A lift-off water tank must shut itself when it leaves the machine and open when it is put back. Design the moving member of its valve. Heights are from the tank's inner floor.

- The floor is 2.2 mm thick, with a 7 mm hole. Below it a bore 11.7 mm across, widening to 12 mm, runs 14 mm down.
- A silicone washer, 3 mm bore, 11 mm outside and 3 mm thick, seals on the inner floor. It is fitted from inside the tank, without tools.
- A spring 9.5 mm outside, 17 mm free, works in the bore against the floor's underside and pulls the valve shut with about 1 N.
- With the tank in place, a fixed pin about 3 mm thick holds the member's lower face 13.2 mm below the datum. The washer must then stand 2.5 mm clear.
- Cold drinking water, up to 5 mL/s.
- 200,000 a year.

Washer above the floor, spring below it: the member is a stem with a foot. The foot is a disc 11.2 mm across and 1.5 mm thick, which carries the spring and is guided by the bore. Three notches in its edge let the water past.

The stem is 4.4 mm thick in the 7 mm hole, leaving 23 mm² for the flow. The washer's seat lies 15.7 mm above the foot's lower face. With the pin holding that face at 13.2 mm, the washer stands 2.5 mm open; without the pin it closes.

The washer's 3 mm bore stretches over a barb 5 mm across and grips a 4 mm neck. The barb still passes the 7 mm hole, so the member goes in from below and the washer is pushed on from inside, over a tapered tip.

It is moulded in polypropylene, which suits drinking water. The neck is an undercut, so two slides form it.

CAD program (FreeCAD, mm):

```python
"""Poppet. z = 0 is the foot's lower face, 13.2 mm below the tank's inner floor when the tank is in place; z points up."""

import math

import FreeCAD as App
import Part
from FreeCAD import Vector

POPPET_NECK = 15.7
POPPET_L = 21.5
POPPET_SEAL = (3, 11, 3)

barb = POPPET_NECK + POPPET_SEAL[2]

stem = [
    Part.makeCylinder(2.2, POPPET_NECK - 1.5, Vector(0, 0, 1.5)),
    Part.makeCylinder(2, barb - POPPET_NECK, Vector(0, 0, POPPET_NECK)),
    Part.makeCylinder(2.5, 0.5, Vector(0, 0, barb)),
    Part.makeCone(2.5, 1.1, POPPET_L - barb - 0.5, Vector(0, 0, barb + 0.5)),
]

foot = Part.makeCylinder(11.2 / 2, 1.5)
for angle in (0, 120, 240):
    a = math.radians(angle)
    centre = Vector(5.6 * math.cos(a), 5.6 * math.sin(a), 0)
    foot = foot.cut(Part.makeCylinder(4 / 2, 1.5, centre))

poppet = foot.multiFuse(stem).removeSplitter()

result = poppet
Part.show(result)
```
